A rocking lever opens and shuts the vent of a drone pipe, and this bracket carries it on the pipe's back. The datum is the pivot, a 2 mm pin lying across the pipe, 7 mm above a flat that is 6.5 mm wide; the pipe's surface falls away on both sides. The lever is 7.9 mm wide where it turns on the pin. Pilot holes for 1.6 mm screws lie 5 mm from the pivot toward the vent and 15.5 mm the other way; the second screw also clamps a leaf spring, 7.6 mm wide, which pushes the lever up against the pin with up to 10 N. The vent's pad sweeps the space beyond 12 mm on its side. Fingers and damp air reach everything. With two on each instrument, 24,000 are needed a year.

One piece of 0.8 mm brass strip does it: a floor with two cheeks bent up, then tumbled and chrome-plated.

The floor is 6.6 mm wide to match the flat, and 25.5 mm long, 2.5 mm past each screw. That keeps it 4.5 mm short of the pad's space. Its screw holes are 1.8 mm.

The cheeks stand 8.2 mm apart inside. The lever has 0.3 mm of side play there, and the spring fits between them too. They are 5.4 mm wide and rounded about the pin, so no corner catches a finger. The pin's holes are 2.1 mm. Each cheek takes half of the 10 N, and 5 / (2 x 0.8) is about 3 MPa of bearing pressure, low for brass.

The bends have an inside radius of 0.8 mm, one thickness. The holes sit 7 mm up, well away from the bends, so they stay round when the cheeks are folded.

The part in FreeCAD (millimetres):

```python
"""Valve base. A strip with two cheeks bent up, pierced for the pivot.

The origin lies on the pipe's flat, 7 mm straight below the pivot; the vent is toward -x.
"""

import FreeCAD as App
import Part
from FreeCAD import Vector

SCREW_HOLE = 1.8
WING_L = 11
WING_X = 10
WING_END = WING_X + WING_L / 2
SHEET, BEND_R, BASE_W, BASE_END, PIVOT_H, EAR_R = 0.8, 0.8, 9.8, 2.5, 7, 2.7
VALVE_SCREWS = [(-5, 0), (WING_END, 0)]  # the second holds the spring too, and its head is the open stop
RIVET_HOLE = 2.1


def trough(length, width, height, z, radius):
    """A block standing on the height z, its two lower edges along x rounded."""
    block = Part.makeBox(length, width, height, Vector(-length / 2, -width / 2, z))
    lower = [
        e for e in block.Edges
        if e.BoundBox.XLength > length / 2 and e.CenterOfMass.z < z + height / 2
    ]
    return block.makeFillet(radius, lower)


def channel(width, height, sheet):
    """A strip bent to a U, as long as an ear is wide; its floor lies on z = 0."""
    inside = trough(4 * EAR_R, width - 2 * sheet, height, sheet, BEND_R)
    return trough(2 * EAR_R, width, height, 0, BEND_R + sheet).cut(inside)


def base_strip():
    (first, _), (last, _) = VALVE_SCREWS
    width = BASE_W - 2 * (BEND_R + SHEET)
    strip = Part.makeBox(
        last - first + 2 * BASE_END, width, SHEET, Vector(first - BASE_END, -width / 2, 0)
    )
    corners = [e for e in strip.Edges if e.BoundBox.ZLength > SHEET / 2]
    strip = strip.makeFillet(1, corners)
    for x, y in VALVE_SCREWS:
        strip = strip.cut(Part.makeCylinder(SCREW_HOLE / 2, 3 * SHEET, Vector(x, y, -SHEET)))
    return strip


def ear_profile():
    y = -BASE_W
    foot_l, foot_r = Vector(-EAR_R, y, -PIVOT_H), Vector(EAR_R, y, -PIVOT_H)
    left, right = Vector(-EAR_R, y, PIVOT_H), Vector(EAR_R, y, PIVOT_H)
    top = Vector(0, y, PIVOT_H + EAR_R)
    return Part.Face(Part.Wire([
        Part.LineSegment(foot_l, left).toShape(),
        Part.Arc(left, top, right).toShape(),
        Part.LineSegment(right, foot_r).toShape(),
        Part.LineSegment(foot_r, foot_l).toShape(),
    ]))


ears = ear_profile().extrude(Vector(0, 2 * BASE_W, 0))
rivet = Part.makeCylinder(
    RIVET_HOLE / 2, 2 * BASE_W, Vector(0, -BASE_W, PIVOT_H), Vector(0, 1, 0)
)
strip = base_strip()

cheeks = channel(BASE_W, PIVOT_H + EAR_R, SHEET).common(ears).cut(rivet)
result = cheeks.fuse(strip).removeSplitter()
Part.show(result)
```
